Each end of a servo motor's coil is soldered to this part, which carries up to 3.9 A on to a circuit board. Measured from the end of the stator's core, a plastic insulator offers a blind seat from 0.8 to 2.8 mm, moulded 0.01 mm tighter than the part; the 0.425 mm wire meets it at 3.5 mm, and the board lies from 4.8 to 6.0 mm, with 1.4 mm holes that may stand 0.2 mm off their place. Everything is moulded in afterwards, and 1.44 million are needed a year.

The board's hole settles the thickness: 1.4 mm less 0.2 mm on either side leaves 1.0 mm. At 3.9 A that is 5 A/mm², which is easy for so short a piece.

The length is 6.0 mm. Of this, 2.0 mm sits in the insulator, 2.0 mm is free for the wire and its solder, 1.2 mm is in the board, and 0.8 mm stands out for the solder's fillet.

I choose brass C260, which forms cold and solders well, and make the pin from wire on a heading machine. It is a round pin, with no collar that could foul the last turn of the coil. Both ends have a 0.15 mm chamfer, which leads them into the seat and the board's hole.

CAD program (build123d, mm):

```python
"""Terminal pin.

z = 0 is the tip that stands out of the board, 6.8 mm from the core's end, and z runs toward the core.
CORE_FRONT, CORE_REAR, RING_Z and PIN_TIP are heights from the motor's mounting face.
"""

from build123d import *

SHEETS = 72
SHEET_T = 0.35
STACK = SHEETS * SHEET_T
CORE_FRONT = -14.6
CORE_REAR = CORE_FRONT - STACK
POST_H = 4.8
PIN_D = 1
PIN_FLOOR = 0.8
RING_T = 1.2
RING_Z = CORE_REAR - POST_H
PIN_TIP = RING_Z - RING_T - 0.8
PIN_L = CORE_REAR - PIN_FLOOR - PIN_TIP
BASE = (Align.CENTER, Align.CENTER, Align.MIN)
length = PIN_L

with BuildPart() as wire:
    Cylinder(PIN_D / 2, length, align=BASE)
    chamfer(wire.edges().filter_by(GeomType.CIRCLE), 0.15)

result = wire.part
```
